- Housing on top of a toy quadcopter's arm. It covers a motor, keeps it down in its cage and lets cooling air in.
- Datum: the rotor's axis at the arm's deck, z up, x outward.
- Motor: 8 mm across, axis at x = -8.35, top at z = 8.2, mass 4.8 g. Two 0.6 mm leads loop 2 mm above it and drop on its inboard side.
- Rotor column: 4.8 mm at the deck, 4.5 mm at its top, z = 16. A 4 mm seat turns above it and must pass through the housing when this is lifted off.
- The deck has a centring lip of 7.75 mm radius, 1.2 mm high, on the outboard side.
- Fastening points: a hole for a 1.4 x 4 mm screw from below at (9.3, 3.3), and a ledge at z = -4.6 under a 4 mm wide notch at x = -8.35 on the front (-y) side.
- The propeller turns above z = 19.4 and blows downward. The motor gives off 0.55 W in hover.
- 400,000 a year; falls of 1 m.

Two round bodies of different size stand side by side, so the shell is two merged barrels: 17.1 mm round the column and 12.7 mm round the motor. It is moulded in PP with 0.7 mm walls and 0.9° of draft, and pulls straight off its core.

- **Holding the motor:** two ribs, 0.9 mm at the root, reach down from the roof to the motor's rim at z = 8.2. They stand front and rear, clear of the inboard leads.
- **Fixing:** a snap tab on one side and a screw boss on the other save a second screw. The tab bends over about 8.3 mm. Deflected by 0.75 mm, its 0.7 mm wall strains by 1.5 x 0.7 x 0.75 / 8.3² = 1.1%, which PP takes easily.
- **Air:** six slots in the roof open about 12 mm² to the propeller's wash. Two windows and a 3.2 mm hole over the motor add more.
- **Service:** the column's hole is 4.7 mm, so the pod lifts off over the 4 mm seat.

The part in CadQuery (millimetres):

```python
"""Right pod. The rotor's axis is x = y = 0; the arm's deck, the brief's z = 0, lies here at z = POD_Z = 23."""

import math
import cadquery as cq

WALL = 0.7  # of the PP mouldings
FLAT = 1.15
DRAFT, BORE_DRAFT = 1.0, 0.6
PILOT = 1.1
PILOT_DEEP = 3.8
BOSS_D = 3.1
POD_Z, POD_TOP, BARREL_R, MOTOR_BARREL_R, POD_EDGE = 23, 39.5, 8.55, 6.35, 0.5
CROWN_D, CROWN_H, CROWN_HOLE = 6.8, 2.8, 3.2
POD_SCREW = (9.3, 3.3)
POD_PEG_TOP = 28.7
VENT_R, VENT_L, VENT_W, VENT_ANGLES = 5.6, 2.2, 1.0, (112, 134, 156, 204, 226, 248)
PANEL_ANGLE, PANEL_W, INNER_PANEL_W, PANEL_Z, PANEL_DEEP = -57, 5.4, 3.4, 33.8, 0.25  # a sunk panel under each of the two windows
TAB_W, TAB_SLOT, TAB_TOP, TAB_END, CATCH_Z, BARB, BARB_PLAY = 1.8, 1.1, 26.5, 16.2, 18.4, 0.75, 0.2
MODULE = 0.3
PINION_TEETH = 14
GEAR_TEETH = 42
MESH_CLOSED = 0.05  # the motor's axis stands this much nearer to the rotor's than the pitch circles of the gears between them give
MOTOR_X = MESH_CLOSED - MODULE * (PINION_TEETH + GEAR_TEETH) / 2
MOTOR_D = 8
MOTOR_L = 20
MOTOR_Z = 11.2
COLUMN_D = 4.8


def lean(height, draft):
    return abs(height) * math.tan(math.radians(draft))


def block(x0, x1, y0, y1, z0, z1, draft=0):
    """Narrows from z0 toward z1 by draft."""
    body = cq.Workplane().rect(abs(x1 - x0), abs(y1 - y0)).extrude(abs(z1 - z0), taper=draft)
    if z1 < z0:
        body = body.rotate((0, 0, 0), (1, 0, 0), 180)
    return body.translate(((x0 + x1) / 2, (y0 + y1) / 2, z0))


def post(x, y, z0, z1, d, draft=BORE_DRAFT):
    """A boss or core pin, d across at z0, that narrows toward z1."""
    foot = cq.Plane(origin=(x, y, z0), xDir=(0, 1, 0), normal=(0, 0, z1 - z0))
    height = abs(z1 - z0)
    if draft:
        solid = cq.Solid.makeCone(d / 2, d / 2 - lean(height, draft), height)
    else:
        solid = cq.Solid.makeCylinder(d / 2, height)
    return cq.Workplane(obj=solid.moved(foot.location))


def hole(x, y, z0, z1, d, lead=0.2):
    """A straight hole from z0 to z1, with a lead-in at z0."""
    return post(x, y, z0, z1, d, 0).union(post(x, y, z0, z0 + math.copysign(lead, z1 - z0), d + 2 * lead, 45))


def barrels(z0, z1, wall=0.0):
    """The pod's two barrels, round the rotor's shaft and round the motor."""
    grow = 2 * lean(POD_Z - z0, 0.9) * math.copysign(1, POD_Z - z0) - 2 * wall
    return [post(x, 0, z0, z1, 2 * r + grow, 0.9) for x, r in ((0, BARREL_R), (MOTOR_X, MOTOR_BARREL_R))]


def pod_skin(wall=0.0):
    parts = barrels(POD_Z - wall, POD_TOP - FLAT * wall, wall)
    parts.append(post(MOTOR_X, 0, POD_TOP - 1.2, POD_TOP + CROWN_H - FLAT * wall, CROWN_D + 0.1 - 2 * wall, DRAFT))
    if not wall:
        parts = [part.edges(">Z").fillet(POD_EDGE) for part in parts]
    rotor, motor, crown = parts
    return rotor.union(motor).union(crown)


def tab_slots():
    return [block(MOTOR_X + side * TAB_W / 2, MOTOR_X + side * (TAB_W / 2 + TAB_SLOT), -7, -4, POD_Z - 1, TAB_TOP) for side in (-1, 1)]


def panel(x, angle, half, z0, z1):
    """A block that reaches out at the angle from the barrel's axis at x."""
    return block(4, 10, -half, half, z0, z1, BORE_DRAFT).rotate((0, 0, 0), (0, 0, 1), angle).translate((x, 0, 0))


def make_right_pod():
    roof, (x, y) = POD_TOP - FLAT * WALL, POD_SCREW
    panels = [(0, PANEL_ANGLE, PANEL_W / 2), (MOTOR_X, 180, INNER_PANEL_W / 2)]

    room = pod_skin(WALL)
    for side in (-1, 1):  # they hold the motor down
        room = room.cut(block(MOTOR_X - 0.45, MOTOR_X + 0.45, side * (MOTOR_D / 2 - 0.8), side * 7, POD_TOP, MOTOR_Z + MOTOR_L, BORE_DRAFT))
    for (axis_x, angle, half), barrel in zip(panels, barrels(POD_Z - 1, POD_TOP + 1, WALL + PANEL_DEEP)):
        room = room.cut(panel(axis_x, angle, half + 0.6, POD_TOP, PANEL_Z - 0.6).cut(barrel))

    peg = block(BARREL_R - 0.5, math.hypot(x, y), -1, 1, POD_Z, POD_PEG_TOP, BORE_DRAFT)
    peg = peg.rotate((0, 0, 0), (0, 0, 1), math.degrees(math.atan2(y, x)))
    pod = (
        pod_skin()
        .union(post(x, y, POD_Z, POD_PEG_TOP, BOSS_D + 0.05))
        .union(peg)
        .cut(room)
        .cut(hole(x, y, POD_Z, POD_Z + PILOT_DEEP, PILOT))
    )
    for (axis_x, angle, half), barrel in zip(panels, barrels(POD_Z, POD_TOP + 2, PANEL_DEEP)):
        pod = pod.cut(panel(axis_x, angle, half, POD_TOP + 1, PANEL_Z).cut(barrel))

    # openings in the top: the column's hole with four notches, six vents, two windows and the crown's hole
    top, deep = cq.Workplane(origin=(0, 0, roof - 0.05)), FLAT * WALL + 0.1
    pod = pod.cut(top.circle(COLUMN_D / 2 - 0.05).extrude(deep))
    pod = pod.cut(top.polarArray(COLUMN_D / 2, 45, 360, 4).rect(1.6, 1.2).extrude(deep))
    for angle in VENT_ANGLES:
        near = abs(angle - 180) < 30
        vent = top.polarArray(VENT_R - (0.9 if near else 0), angle, 360, 1).rect(VENT_L - (0.8 if near else 0), VENT_W)
        pod = pod.cut(vent.extrude(deep))
    pod = pod.cut(top.polarArray(BARREL_R - 2.1, PANEL_ANGLE, 360, 1).rect(1.2, 3).extrude(deep))
    pod = pod.cut(top.pushPoints([(MOTOR_X - 4.25, 0)]).rect(1.3, 2.2).extrude(deep))
    pod = pod.cut(post(MOTOR_X, 0, POD_TOP + CROWN_H, POD_TOP + CROWN_H - 2 * WALL, CROWN_HOLE, 0))

    # snap tab between two slots
    for slot in tab_slots():
        pod = pod.cut(slot)
    tab = (
        barrels(TAB_END, POD_Z)[1]
        .cut(barrels(TAB_END, POD_Z, WALL)[1])
        .intersect(block(MOTOR_X - TAB_W / 2, MOTOR_X + TAB_W / 2, -9, 0, TAB_END, POD_Z))
    )
    barb = (
        cq.Workplane("YZ", origin=(MOTOR_X, -MOTOR_BARREL_R - 0.2, 0))
        .polyline([(0.4, CATCH_Z - BARB_PLAY), (-BARB, CATCH_Z - BARB_PLAY), (-BARB, CATCH_Z - BARB_PLAY - 0.45), (0.05, TAB_END), (0.4, TAB_END)])
        .close()
        .extrude(TAB_W / 2, both=True)
    )
    return pod.union(tab).union(barb)


result = make_right_pod()
```
